When an exoskeleton's hip or knee runs to the end of its travel at 310°/s, something soft must catch it before the gear suffers. That is this part: one at each end of four joints, 800 a year.

It lives in a curved track around the joint's axis, 8 mm deep, between radii of 28 and 43 mm, and stays fixed at the track's closed end. That end has 3 mm corners. The gear head's flat face covers the track out to a radius of 41 mm, 1 mm above its mouth. A metal block, between radii of 28.5 and 42.5 mm, comes along the track and must first touch 22° before its end.

The blow brings an estimated 6 J. The joint may overrun by about 6°, and the gear bears 147 N·m for a moment. The same part should serve both ends and both legs.

Rubber soft enough to be quiet would let the block through to the end; metal would break the gear. Polyurethane of 55 Shore D lies between.

The buffer is a piece of a ring, 22° long and as high as the track, milled from sheet. At its middle radius of 35.5 mm it is 13.6 mm long. With room to bulge I count on 0.75 kN/mm, so 6 J squeeze it by 4.0 mm or 6.5°, which gives 3.0 kN and about 107 N·m. That leaves 40 below 147 for scatter, and a run at full speed has to confirm it.

Squeezed by three tenths of its length, the material must go somewhere. So it spans radii of 30.5 to 40.5 mm only, with 2.5 mm free on both sides to bulge into. Its corners have 2 mm radii.

Seen from above the buffer covers 133 mm², and after 6.5° the track still has 140 mm² for it. With only 1.5 mm free on both sides it would cover 160 mm² and find 145 mm² after 6°. Polyurethane hardly loses volume, so it would also fill the 1 mm under the gear head, turn hard, and the blow could pass 147 N·m. The narrower buffer pays for its room with half a degree more overrun.

It is symmetrical, so either face may lie down and it fits either end. Only its longer curved side must face outward when it is glued in, for the track is wide enough to take it the wrong way round.

CAD program (CadQuery, mm):

```python
"""Stop buffer. Polyurethane of 55 Shore D, 0.75 kN a mm. Run into at full speed it should give about 6.5 degrees, and keep the blow to about 107 N m; the reducer bears 147 for a moment."""

import math

import cadquery as cq

TRACK_DEPTH = 8
BUFFER_R, BUFFER_ARC = (30.5, 40.5), 22  # leaves 2.5 on both sides in the track to bulge into


def sector(radii, middle, arc, corner, height):
    """A piece of a ring, with round corners."""

    def polar(radius, angle):
        return radius * math.cos(math.radians(angle)), radius * math.sin(math.radians(angle))

    inner, outer = radii
    start, end = middle - arc / 2, middle + arc / 2
    return (
        cq.Workplane("XY")
        .moveTo(*polar(inner, start))
        .threePointArc(polar(inner, middle), polar(inner, end))
        .lineTo(*polar(outer, end))
        .threePointArc(polar(outer, middle), polar(outer, start))
        .close()
        .extrude(height)
        .edges("|Z")
        .fillet(corner)
    )


buffer = sector(BUFFER_R, 180, BUFFER_ARC, 2, TRACK_DEPTH)

result = buffer
```
